Two of these, with their inner faces 17 mm apart, make one wheel that rolls on the inside of a small robot's track. The wheel's axis stands 23.5 mm from the track's rolling surface, and the next wheel is 54.5 mm away. At the centre sits a ball bearing, 7 mm across and 2.5 mm wide, whose 8.2 mm flange, 0.6 mm thick, rests on the outer face. Three spacers, 5 mm across flats with M3 threads, join the pair 8.5 mm from the axis, at 120 degrees. A wheel carries 34 N at worst, and the whole robot has to stay light enough to carry. It runs in dry dust. Production takes 20,000 a year.

At 20,000 a year a compound die pays, and it pierces and blanks the whole outline in one stroke. The disc is 47 mm across, which the axis height fixes, in 2 mm 5052-H32. That thickness holds the full 1.9 mm of bearing body behind the flange.

Three curved windows between 12 and 18.5 mm radius take out about 2 g of 9 g. They leave a 5 mm rim under the track and three broad spokes, and the 3.4 mm screw holes lie in line with these.

The bearing seat is the one close size. It is reamed to 6.99 mm after anodising, because the coat would otherwise close it, and the bearing is pressed in from outside.

The part in OpenSCAD (millimetres):

```openscad
// Wheel disc.

$fn = 192;

M3_HOLE = 3.4;
DISC_D = 47;
DISC_T = 2;
WHEEL_SCREW_R = 8.5;
WHEEL_WINDOW = [12, 18.5, 70, 1];  // inner and outer radius, angle, corner radius
BEARING_D = 7;
BEARING_SEAT = BEARING_D - 0.01;  // N7

function polar(radius, angle) = radius * [cos(angle), sin(angle)];

// Three curved windows, between spokes at 0, 120 and 240 degrees.
module spoke_windows(inner, outer, angle, corner) {
    first = 60 - angle / 2;
    steps = 70;
    for (k = [0:2])
        rotate(120 * k)
            offset(r = corner)
                offset(delta = -corner)
                    polygon(concat(
                        [for (i = [0:steps]) polar(outer, first + angle * i / steps)],
                        [for (i = [steps:-1:0]) polar(inner, first + angle * i / steps)]
                    ));
}

linear_extrude(DISC_T)
    difference() {
        circle(d = DISC_D);
        spoke_windows(WHEEL_WINDOW[0], WHEEL_WINDOW[1], WHEEL_WINDOW[2], WHEEL_WINDOW[3]);
        for (a = [0, 120, 240])
            rotate(a)
                translate([WHEEL_SCREW_R, 0])
                    circle(d = M3_HOLE);
        circle(d = BEARING_SEAT);  // press seat of an MF74 bearing
    }
```
